Between a robot's upper doors and its lid we need a ring that closes the gap and carries the lid: 2 kg with its screen, plus a firm press of 50 N.

Datum: the robot's centre; z = 0 is the top of four M4 spacer sleeves at (0, ±248) and (±215, 20). The body's outline is 490 x 556, corners R76, faces bowed 7. The lid's rim, its inside 20 mm outside that outline, ends at z = 26.5 and sweeps up to 45.5 at the rear.

At each side's middle a lid strap ends in a foot sloped at 45 degrees, facing down and out. Its M4 axis passes 3.7 mm outside the outline at z = 7.7; allow 1 mm of float. Hexagon spacers, 10 across flats, rise at (±210, ±150), a 16 x 38 connector at (210, -95). Drives fill the middle, from 57 mm inside the outline. A 3 mm rod is levered through the front at x = ±16, z = 32. 600 a year.

One ring a robot, almost 590 mm long, doesn't earn an injection mould. I form it from 3.5 mm ABS sheet to a 3 mm wall and rout the floor.

The section follows the straps. From the floor, a 45 degree slope rises outward, so each lid foot lies flat on it and its screw goes in from below, out of sight. The holes there are 6.5 mm, which lets an M4 screw float by 1.25 mm.

Above the slope the wall stands nearly upright, with 3 degrees of draft, to a rim 46 mm up and 15.5 mm outside the body. It stays clear inside the lid, and is just high enough to close the view where the lid sweeps up at the rear.

The floor reaches 45 mm inside the outline, short of the drives, with 15 mm holes round the spacers and a bay for the connector. Two 8 mm holes in front give the rod room to tilt. The lid's load is to be tested.

CAD program (CadQuery, mm):

```python
"""Top band."""

import math
import cadquery as cq

BODY = (490, 556, 76)
BOW = 7
WALL = 3
TIER_Z, TIER_H, TIER_PITCH = 310, 344, 389
CROWN_Z, CROWN_H = 1045.5, 46
CROWN_PROFILE = [(15.5, CROWN_H, 0), (14, 18, 8), (-4, 0, 5)]  # its rim stands 2.6 clear inside the lid
POST_X, POST_Y, POST_D = 210, 150, 14
CLEAR = {3: 3.4, 4: 4.5, 5: 5.5, 6: 6.6, 8: 9}  # ISO 273 clearance holes
BRACKET_T = 2
PLATE_T = 3
TRUNK_X = 210
TRUNK_Y = -95
TRUNK_ROOM = (19, 42, 5)
FRAME_HALF = 166.5
PLATE_OUT = FRAME_HALF + PLATE_T
BAND_SCREWS = [(0, -248), (0, 248), (-215, 20), (215, 20)]
LOCK = (26, 26, 34)
LOCK_AT = (16, 208)
KNOB_NECK = 4
ROD_CLEAR = 8
ROD_Z = PLATE_OUT + LOCK[2] + KNOB_NECK - 1
CROWN_WINDOW = -45
LID_LEG = 8.5
LID_SCREW = 11
LID_PLAY = 0.15
LID_HOLE = 6.5  # lets each lid screw float by 1.25 under its flange


def sind(angle):
    return math.sin(math.radians(angle))


def cosd(angle):
    return math.cos(math.radians(angle))


def polar(radius, angle, about=(0, 0)):
    return (about[0] + radius * cosd(angle), about[1] + radius * sind(angle))


def bows(plan):
    """Centre of a plan's corner, and the radii of its side and end faces less the corner's."""
    width, length, corner = plan
    x, y = width / 2 - corner - BOW, length / 2 - corner - BOW
    return x, y, (y * y + BOW * BOW) / (2 * BOW), (x * x + BOW * BOW) / (2 * BOW)


def rounded(corners):
    """A sketch through corners (x, y, radius)."""
    points = [c[:2] for c in corners]
    sketch = cq.Sketch().polygon([*points, points[0]])
    for x, y, radius in corners:
        if radius:
            sketch = sketch.reset().vertices(cq.selectors.NearestToPointSelector((x, y, 0))).fillet(radius)
    return sketch.reset()


def inset(profile, wall):
    """The profile one wall further in."""
    points = [cq.Vector(o, z) for o, z, _ in profile]
    runs = [(b - a).normalized() for a, b in zip(points, points[1:])] + [cq.Vector(-1, 0)]
    inward = [cq.Vector(run.y, -run.x) for run in runs]
    rows = [(points[0].x + wall / runs[0].y, points[0].y, 0)]
    for point, row, a, b in zip(points[1:], profile[1:], inward, inward[1:]):
        corner = point + (a + b) * (wall / (1 + a.dot(b)))
        rows.append((corner.x, corner.y, row[2] - wall))
    return rows


def swept(plan, corners):
    """A section of (offset, height, radius) corners, turned round each arc of a plan."""
    section = rounded(corners)
    width, length, corner = plan
    x, y, side, end = bows(plan)
    a = math.degrees(math.asin(y / side))
    b = math.degrees(math.acos(x / end))
    arcs = [  # centre, radius, first and last angle
        ((width / 2 - corner - side, 0), side + corner, -a, a),
        ((x, y), corner, a, b),
        ((0, length / 2 - corner - end), end + corner, b, 180 - b),
        ((-x, y), corner, 180 - b, 180 - a),
    ]
    half = cq.Workplane()
    for centre, radius, first, last in arcs:
        plane = cq.Plane(
            origin=(*polar(radius, first, centre), 0),
            xDir=(cosd(first), sind(first), 0),
            normal=(sind(first), -cosd(first), 0),
        )
        piece = cq.Workplane(plane).placeSketch(section).revolve(last - first, (-radius, 0, 0), (-radius, 1, 0))
        half = half.union(piece) if half.objects else piece
    return half.union(half.rotate((0, 0, 0), (0, 0, 1), 180))


def make_top_band():
    # a formed ring with a flat flange
    crown = swept(
        BODY,
        [*CROWN_PROFILE, (CROWN_WINDOW, 0, 0), (CROWN_WINDOW, WALL, 0), *reversed(inset(CROWN_PROFILE, WALL))],
    )

    # the room round the trunk's connectors, a bay in the window's right side
    reach = 40
    bay = (
        cq.Workplane(origin=(TRUNK_X - reach / 2, TRUNK_Y, 0))
        .box(TRUNK_ROOM[0] + reach, TRUNK_ROOM[1], 4 * WALL)
        .edges("|Z")
        .fillet(TRUNK_ROOM[2])
    )
    screws = cq.Workplane().pushPoints(BAND_SCREWS).circle(CLEAR[4] / 2).extrude(2 * WALL, both=True)
    posts = (
        cq.Workplane()
        .rarray(2 * POST_X, 2 * POST_Y, 2, 2)
        .circle((POST_D + 1) / 2)
        .extrude(2 * WALL, both=True)
    )
    crown = crown.cut(bay).cut(screws).cut(posts)

    # the lid's screws, square to the 45 degree slope
    gap = BRACKET_T / 2 + LID_PLAY + WALL
    seat = LID_LEG - (LID_SCREW - gap) / math.sqrt(2)
    seat_z = seat - CROWN_PROFILE[2][0]
    for k in range(4):
        plane = cq.Plane(origin=(0, BODY[1 - k % 2] / 2 + seat, seat_z), xDir=(1, 0, 0), normal=(0, 1, -1))
        screw = cq.Workplane(plane).circle(LID_HOLE / 2).extrude(1.5 * WALL, both=True)
        crown = crown.cut(screw.rotate((0, 0, 0), (0, 0, 1), 90 * k))

    # the release rod's holes
    upper_rod_z = TIER_Z + TIER_H / 2 + TIER_PITCH + ROD_Z
    rods = (
        cq.Workplane("XZ", origin=(0, BODY[1] / 2 + CROWN_PROFILE[0][0], upper_rod_z - CROWN_Z))
        .pushPoints([(LOCK_AT[0], 0), (-LOCK_AT[0], 0)])
        .circle(ROD_CLEAR / 2)
        .extrude(2 * WALL)
    )
    return crown.cut(rods)


result = make_top_band()
```
